- Supports the heavy battery and motor leads where they leave a drone's power deck, so that no pull reaches their terminals. A matching clamp closes over it.
- Datum: middle of the deck's edge strip, y along the strip, z away from the deck.
- Leads are 8 mm over the insulation, with their middles at z = 16.3 mm.
- The part is used in four places. Between them, and turned either way, they need leads at y = ±10, 30, 40, 50, 60, 80, 90, 100, 110, 120 and 130. One part should serve all four.
- The deck has 4.5 mm holes at y = 0, ±70 and ±142.
- Room: 11 mm wide and 302 mm long.
- 67 V, up to 219 A in a lead for seconds; warm, vibrating.
- 240 a year.

The rest grips leads at 67 V and gets warm, so it must insulate and not creep under its bolts. Phenolic laminate does both. It is cut from sheet on a router, without a mould.

The strip is 8 mm wide, 294 mm long and 16.3 mm high, so its top lies at the leads' middle. Half-round seats 7.4 mm across are cut into that edge. With the clamp closed, each 8 mm lead is squeezed by 0.6 mm, enough to hold it. But a lead is wider than its seat and rides on the seat's edges; sharp ones could cut it as the clamp closes or the drone vibrates. So all edges of the seats are rounded by 0.5 mm. This opens their mouths to 8.3 mm, wider than the lead, and leaves 1.7 mm of flat between the closest seats. The flats are rounded along both faces too, so that one rounding cutter can follow the whole toothed edge. The clamp presses on the same leads, so its designer is asked to round its seats by 0.5 mm as well.

All 22 positions are cut in every piece, and the pattern is the same from either end. Some seats stay empty, but one part fits all four places.

Five 4.5 mm holes take M4 bolts through rest, clamp and deck. They fall between seats, and the inner ones keep the long strip from bowing. They run along the sheet's layers, so they are drilled from the edge after routing, with the strip held between flat jaws to keep it from splitting.

The part in build123d (millimetres):

```python
"""Lead rest. Here z = 0 is the leads' middle, and the deck lies at z = -16.3."""

import math
from collections import namedtuple
from build123d import *

def tan(a): return math.tan(math.radians(a))


BOTH = (1, -1)
UP = (0, 0, 1)
DOWN = (0, 0, -1)
FORE = (1, 0, 0)
LEFT = (0, 1, 0)
PITCH = {3: 0.5, 4: 0.7, 5: 0.8, 6: 1, 8: 1.25, 10: 1.5, 16: 1}
CLEAR = {3: 3.4, 4: 4.5, 5: 5.5, 6: 6.6, 8: 9}
Drilled = namedtuple("Drilled", "at way d depth kind")  # kind: thru, blind, flat, ream, tap or tap thru
BUS_T = 10
LANE = 20
FUSE_TAGS = (56, 12.7, 1.6)
ARM_LANES = [(2, 6.5), (3, 2.5), (4, 1.5), (-5, -1.5), (-4, -2.5), (-3, -6.5)]  # plus and minus of each arm
PACK_LANES = [(-5, -5.5), (2, -0.5), (6, 4.5), (-6, -4.5), (-2, 0.5), (5, 5.5)]  # and of each pack
LUG_D = 9
LUG_Z = LUG_D / 2 + 0.2
CLAMP = (8, 294, 9)
CLAMP_SEAT = 7.4
SEAT_EDGE = 0.5  # rounding, so that the seats don't cut the leads
CLAMP_BOLTS = (-142, -70, 0, 70, 142)
REST_H = BUS_T + FUSE_TAGS[2] + LUG_Z


def outline(points):
    """A closed sketch through (u, v) or (u, v, corner radius)."""
    if sum(a[0] * b[1] - a[1] * b[0] for a, b in zip(points, points[1:] + points[:1])) < 0:
        points = points[::-1]
    with BuildSketch() as sketch:
        Polygon(*[p[:2] for p in points], align=None)
        for p in points:
            if len(p) > 2:
                fillet(sketch.vertices().sort_by_distance((p[0], p[1], 0))[0], p[2])
    return sketch.sketch


def rect(u0, u1, v0, v1, r=0):
    with BuildSketch() as sketch:
        with Locations(((u0 + u1) / 2, (v0 + v1) / 2)):
            RectangleRounded(abs(u1 - u0), abs(v1 - v0), r) if r else Rectangle(abs(u1 - u0), abs(v1 - v0))
    return sketch.sketch


def discs(d, *centres):
    with BuildSketch() as sketch:
        with Locations(*(centres or [(0, 0)])):
            Circle(d / 2)
    return sketch.sketch


def pad(sketch, axis, a, b, mode=Mode.ADD):
    """Extrudes a sketch from a to b along x (sketch in y, z), y (x, z) or z (x, y)."""
    plane, way = {"x": (Plane.YZ.offset(a), FORE), "y": (Plane.XZ.offset(-a), LEFT), "z": (Plane.XY.offset(a), UP)}[axis]
    return extrude([plane * face for face in sketch.faces()], b - a, dir=way, mode=mode)


def cut(sketch, axis, a, b):
    pad(sketch, axis, a, b, Mode.SUBTRACT)


def spin(points, mode=Mode.ADD, plane=Plane.XY):
    """Revolves a profile of (radius, height) about the plane's normal."""
    revolve(plane * (Plane.XZ * outline(points).face()), Axis(plane.origin, plane.z_dir), mode=mode)


def drill(holes):
    for at, way, d, depth, kind in holes:
        if kind == "tap":
            core, deep = (d - PITCH[d]) / 2, depth + 3 * PITCH[d]
            profile = [(d / 2, 0), (d / 2, depth), (core, depth), (core, deep), (0, deep + core / tan(59))]
        else:
            profile = [(d / 2, 0), (d / 2, depth), (0, depth + (d / 2 / tan(59) if kind == "blind" else 0))]
        spin([(0, 0), *profile], Mode.SUBTRACT, Plane(at, z_dir=way))


CLAMP_SEATS = sorted({side * k * LANE for pair in PACK_LANES + ARM_LANES for k in pair for side in BOTH})


def comb_holes(height):
    return [Drilled((0, y, 0), DOWN, CLEAR[4], height, "thru") for y in CLAMP_BOLTS]


height = REST_H

with BuildPart() as half:
    pad(rect(-CLAMP[1] / 2, CLAMP[1] / 2, -height, 0), "x", -CLAMP[0] / 2, CLAMP[0] / 2)
    cut(discs(CLAMP_SEAT, *[(y, 0) for y in CLAMP_SEATS]), "x", -CLAMP[0], CLAMP[0])
    # The seats' edges and those of the flats between them, but not the strip's ends
    fillet(half.edges().filter_by(lambda e: e.center().Z > -CLAMP_SEAT and abs(e.center().Y) < CLAMP[1] / 2 - 1), SEAT_EDGE)
    drill(comb_holes(height))

result = half.part
```
